The wearer of a prosthetic knee changes its setting with a finger, often through trouser cloth. This is the piece that the finger moves. It slides sideways across the front of the shin.

Measured from the centre of a slot in the shin's front wall:
- the slot is 4.3 mm high and the wall 3.9 mm thick. The face around it is flat from 7.7 mm below to 4 mm above, and sunk by up to 2.5 mm;
- four positions, 3 mm apart, with a tick above each;
- behind the wall a plastic slider carries the piece. Its upright groove is 3.85 mm wide, 2.35 mm to the right of the slider's centre, and its floor lies 4.05 mm behind the flat face;
- two sprung balls in the slider press forward on the wall's back and hold each position;
- an M2.5 screw comes through that floor and reaches 5 mm forward.

It takes about 20 N to shift and must survive a 100 N sideways knock at its tip. Rain and sweat. 600 a year.

The piece is small, handled daily and wet with sweat, so it is milled from stainless steel 316L. 303 mills more easily, but the sulphur in it lets salt sweat pit the surface. A thread in 316L seizes more readily on a stainless screw, so the screw goes in with thread locker, which also lubricates it.

The knob is 8.5 mm wide and stands 9 mm out from the wall, enough to find through cloth. Its front hangs lower than its back, so a fingertip has more face to push on. The front corners are well rounded, so cloth slides off.

The stem is 3.8 mm wide and 4 mm high. It fills the slider's groove with 0.05 mm of play, so the knob can't twist. It stands 2.35 mm to the right on the knob, which puts the knob over the slider's centre. The stem's end rests on the groove's floor and is tapped M2.5, 5.8 mm deep. The stem is 4.1 mm long and the wall 3.9 mm thick, so tightened, knob and slider have 0.2 mm of play across the wall: as drawn, 0.05 mm in front and 0.15 mm behind. The slider's sprung balls take it up by drawing the knob against the wall, so the lever slides without rattling.

A 100 N knock bends the drilled stem with about 110 MPa; 316L, even annealed, yields only at 170 MPa or more. A 1.5 mm dot drilled in the top points to the tick.

CAD program (FreeCAD, mm):

```python
"""Mode lever, milled from stainless steel 316L.

x points to the rear, y to the right and z up. The wall's flat face lies at x = -28.6, the slot's centre at z = 18.75
and the knob's middle at y = 0.
"""

import math
import FreeCAD as App
import Part
from FreeCAD import Vector

RUN = 0.05
FLOOR_P = -24.7
KNOB_W, KNOB_P = 8.5, -28.6
KNOB = [(-28.65, 22.4), (-37.6, 24, 4), (-37.6, 14, 4.2), (-33.2, 13.8), (-33.2, 16.5, 1), (-28.65, 16.5)]
SLOT_Q = (16.6, 20.9)
STEM_W = 3.8
MARK_P = -32
MARK_D = 1.5


def outline(corners):
    """A polygon in the XY plane; a third number rounds that corner."""
    points = [Vector(c[0], c[1], 0) for c in corners]
    pieces = []
    for i, corner in enumerate(corners):
        p = points[i]
        if len(corner) < 3:
            pieces.append([p])
            continue
        radius = corner[2]
        back = (points[i - 1] - p).normalize()
        ahead = (points[(i + 1) % len(points)] - p).normalize()
        half = back.getAngle(ahead) / 2
        length = radius / math.tan(half)
        middle = (back + ahead).normalize() * (radius / math.sin(half) - radius)
        pieces.append([p + back * length, p + middle, p + ahead * length])
    edges = []
    for i, piece in enumerate(pieces):
        if len(piece) == 3:
            edges.append(Part.Arc(*piece).toShape())
        edges.append(Part.LineSegment(piece[-1], pieces[(i + 1) % len(pieces)][0]).toShape())
    return Part.Face(Part.Wire(edges))


def bore(start, end, d, point=0):
    """The room that a hole takes from start to end; point is the angle of the drill's tip beyond the end."""
    way = end - start
    hole = Part.makeCylinder(d / 2, way.Length, start, way)
    if point:
        tip = d / 2 / math.tan(math.radians(point / 2))
        hole = hole.fuse(Part.makeCone(d / 2, 0, tip, end, way))
    return hole


def tapped(start, into, d, pitch, thread, depth, point=140):
    """A tapped hole: the thread at its major diameter, and the tap drill beyond it."""
    into = Vector(into).normalize()
    return [bore(start, start + into * thread, d), bore(start, start + into * depth, d - pitch, point)]


TONGUE_LOW, TONGUE_TOP, STEM_MID, STEM_Y = SLOT_Q[0] + RUN, SLOT_Q[1] - RUN, sum(SLOT_Q) / 2, (KNOB_W - STEM_W) / 2
SLIDER_P = FLOOR_P + 0.15
MARK_FLOOR, STEM_THREAD = 22, 5.8

nose = min(c[0] for c in KNOB)
side = outline(KNOB).rotated(Vector(0, 0, 0), Vector(1, 0, 0), 90)
side.translate(Vector(0, -KNOB_W / 2, 0))
lever = side.extrude(Vector(0, KNOB_W, 0))
plan = [(KNOB_P, -KNOB_W / 2), (KNOB_P, KNOB_W / 2), (nose, KNOB_W / 2, KNOB_W / 2 - 0.5), (nose, -KNOB_W / 2, KNOB_W / 2 - 0.5)]
lever = lever.common(outline(plan).extrude(Vector(0, 0, 30)))

# the stem fits the slider's groove
stem_h = TONGUE_TOP - TONGUE_LOW - 0.2
stem = Part.makeBox(SLIDER_P - KNOB[0][0], STEM_W, stem_h, Vector(KNOB[0][0], STEM_Y - STEM_W / 2, STEM_MID - stem_h / 2))
lever = lever.fuse(stem).removeSplitter()

holes = [
    bore(Vector(MARK_P, 0, 25), Vector(MARK_P, 0, MARK_FLOOR), MARK_D, 118),
    *tapped(Vector(SLIDER_P, STEM_Y, STEM_MID), Vector(-1, 0, 0), 2.5, 0.45, STEM_THREAD, STEM_THREAD + 1, 118),
]
for hole in holes:
    lever = lever.cut(hole)

result = lever.removeSplitter()
Part.show(result)
```
